- Carries a small motor's bearings and stator, and bolts it to a panel. Datum: mounting face, z toward the rotor.
- Panel: 9 mm pilot (0 to -0.02), 2.3 mm high; three M2 screws on a 16 mm circle from 0°, 2 mm deep.
- Bearings 3 × 7 × 3 mm: front at z -2.3 to 0.7, fixed; rear at z 4.8 to 7.8, sliding on a spring and shim that start at z 4.45. Inner rings are 4.3 mm across.
- Stator core: bore 8.7 mm, z 4.9 to 7.7, within 0.02 mm of centre.
- Stator pegs: three, 1.2 mm, on a 10.8 mm circle from 40°, tips at z 0.3.
- Live pins: twelve, 0.5 mm, at radius 12.29 mm, 20° each side of 40°, 100° and so on; tips at z 1.9.
- Circuit film lies at z 2.5. The rotor hub's 7 mm body turns from z 8.4.
- Bearing loads 16 N front, 11 N rear, and up to 9 N rearward on the front one; torque 19 mN m; winding heat leaves here.
- Body diameter 32 mm; low mass. 20,000 a year.

Aluminium takes the winding's heat to the panel at low mass. The part is round and its seats need micrometre fits, so it is turned from bar. The stator seat and the rear bearing seat are cut in one chucking, which keeps the core centred.

The tube is 8.66 mm across, 0.04 mm under the core's bore for glue, and leaves a 0.8 mm wall round the rear bearing. It ends at z 8, 0.4 mm short of the hub's body. A 9.2 mm shoulder stops the core at z 4.9.

The front seat is 7.02 mm, with room for adhesive; the rear is 7.01 mm, so that its ring slides. Between them a 6.2 mm bore leaves two 0.4 mm shoulders: the front one touches only the outer ring, and the rear one carries the shim.

The peg holes are 1.4 mm and go through. Twelve pockets, 2.5 mm wide and 1.2 mm deep, keep the metal 1 mm from each pin's side and 0.6 mm from its tip.

The part in build123d (millimetres):

```python
"""Flange. Mounting flange with its pilot boss in front and the bearing tube behind."""

import math
from build123d import *

MOTOR_D = 32
BEARING_D = 7
BEARING_W = 3
WASHER_HIGH = 0.2  # as fitted; a hard pull on the shaft lays it flat, with 8 N, and it springs back
SHIM_T = 0.15  # picked in steps of 0.02 to the gauged gap, which holds the preload within 1 N
FLANGE_T = 2.5
FLANGE_CHAMFER = 0.25
EDGE_BREAK = 0.1
BOSS_D = 9  # the pilot that the host locates on
BOSS_H = 2.3
SCREW_D = 2  # M2, for the host's three screws, which go 2 deep and 2.4 at most
SCREW_CIRCLE = 16
SCREW_COUNT = 3
SCREW_MOUTH = 2.3
PEG_HOLE_D = 1.4
PEG_CIRCLE = 10.8
PEG_COUNT = 3
SHOULDER_D = 9.2  # the stator stops on it
GLUE_PLAY = 0.04  # of the core on its tube: it can't lie over 0.02 off centre
CORE_BORE = 8.7
TUBE_D = CORE_BORE - GLUE_PLAY  # the stator's seat
TUBE_END = 8
FRONT_SEAT_D = BEARING_D + 0.02  # room for the adhesive; preload and thrust press this ring on its shoulder
REAR_SEAT_D = BEARING_D + 0.01  # G6: the sprung ring slides
SEAT_CHAMFER = 0.2
LAND_D = 6.2  # between the seats; it touches only the front outer ring and the shim
REAR_BEARING_Z = TUBE_END - SEAT_CHAMFER - BEARING_W
WASHER_Z = REAR_BEARING_Z - WASHER_HIGH
SHIM_Z = WASHER_Z - SHIM_T
POCKET_D = 2.5  # in the back, clear of each terminal pin and its solder
POCKET_DEPTH = 1.2
TEETH = 6
TOOTH_ANGLE = 40  # the first tooth, and the first peg under it
CORE_Z = 4.9
SHOE_R = 11.4  # to the underside of the pole shoes
WALL = 0.8
LINER_PLAY = 0.1  # to the core, a side; the varnish fills it
CHEEK_R = SHOE_R - LINER_PLAY  # to its outer face
PIN_D = 0.5
PIN_SPAN = 8.4  # between the two of one coil
LEDGE_W = PIN_D + 2 * WALL
LEDGE_R = CHEEK_R - WALL + LEDGE_W / 2  # to its middle
TOOTH_ANGLES = [TOOTH_ANGLE + k * 360 / TEETH for k in range(TEETH)]
PIN_R = math.hypot(LEDGE_R, PIN_SPAN / 2)
PIN_ANGLE = math.degrees(math.atan2(PIN_SPAN / 2, LEDGE_R))  # to each side of its tooth
PIN_ANGLES = [a + side * PIN_ANGLE for a in TOOTH_ANGLES for side in (-1, 1)]
ON_FLOOR = (Align.CENTER, Align.CENTER, Align.MIN)


def polar(r, angle):
    return r * math.cos(math.radians(angle)), r * math.sin(math.radians(angle))


def pin_places(turned=0):
    """Where the terminal pins stand, seen from a piece that is turned so far."""
    return [polar(PIN_R, a - turned) for a in PIN_ANGLES]


def rim(part, d, z):
    """The circular edge of that diameter about the axis at that height."""
    circles = part.edges().filter_by(GeomType.CIRCLE)
    return circles.filter_by(lambda e: abs(2 * e.radius - d) < 1e-3 and (e.arc_center - Vector(0, 0, z)).length < 1e-3)


with BuildPart() as flange:
    Cylinder(MOTOR_D / 2, FLANGE_T, align=ON_FLOOR)
    with BuildSketch():
        Circle(BOSS_D / 2)
    extrude(amount=-BOSS_H)
    Cylinder(SHOULDER_D / 2, CORE_Z, align=ON_FLOOR)
    Cylinder(TUBE_D / 2, TUBE_END, align=ON_FLOOR)
    # Two bearing seats, with a land between them
    with Locations((0, 0, -BOSS_H)):
        Cylinder(LAND_D / 2, BOSS_H + TUBE_END, align=ON_FLOOR, mode=Mode.SUBTRACT)
        Cylinder(FRONT_SEAT_D / 2, BEARING_W, align=ON_FLOOR, mode=Mode.SUBTRACT)
    with Locations((0, 0, SHIM_Z)):
        Cylinder(REAR_SEAT_D / 2, TUBE_END - SHIM_Z, align=ON_FLOOR, mode=Mode.SUBTRACT)
    chamfer(rim(flange, MOTOR_D, 0), FLANGE_CHAMFER)
    chamfer(rim(flange, MOTOR_D, FLANGE_T) + rim(flange, BOSS_D, -BOSS_H), EDGE_BREAK)
    chamfer(rim(flange, FRONT_SEAT_D, -BOSS_H) + rim(flange, REAR_SEAT_D, TUBE_END) + rim(flange, TUBE_D, TUBE_END), SEAT_CHAMFER)
    # Tapped holes for the host, and holes for the stator's pegs
    with Locations(Plane.XY.rotated((180, 0, 0))):
        with PolarLocations(SCREW_CIRCLE / 2, SCREW_COUNT):
            CounterSinkHole(SCREW_D / 2, SCREW_MOUTH / 2, FLANGE_T, counter_sink_angle=90)
    with PolarLocations(PEG_CIRCLE / 2, PEG_COUNT, TOOTH_ANGLE):
        Cylinder(PEG_HOLE_D / 2, FLANGE_T, align=ON_FLOOR, mode=Mode.SUBTRACT)
    # Pockets for the pins' tips
    with BuildSketch(Plane.XY.offset(FLANGE_T)):
        with Locations(pin_places()):
            Circle(POCKET_D / 2)
    extrude(amount=-POCKET_DEPTH, mode=Mode.SUBTRACT)

result = flange.part
```
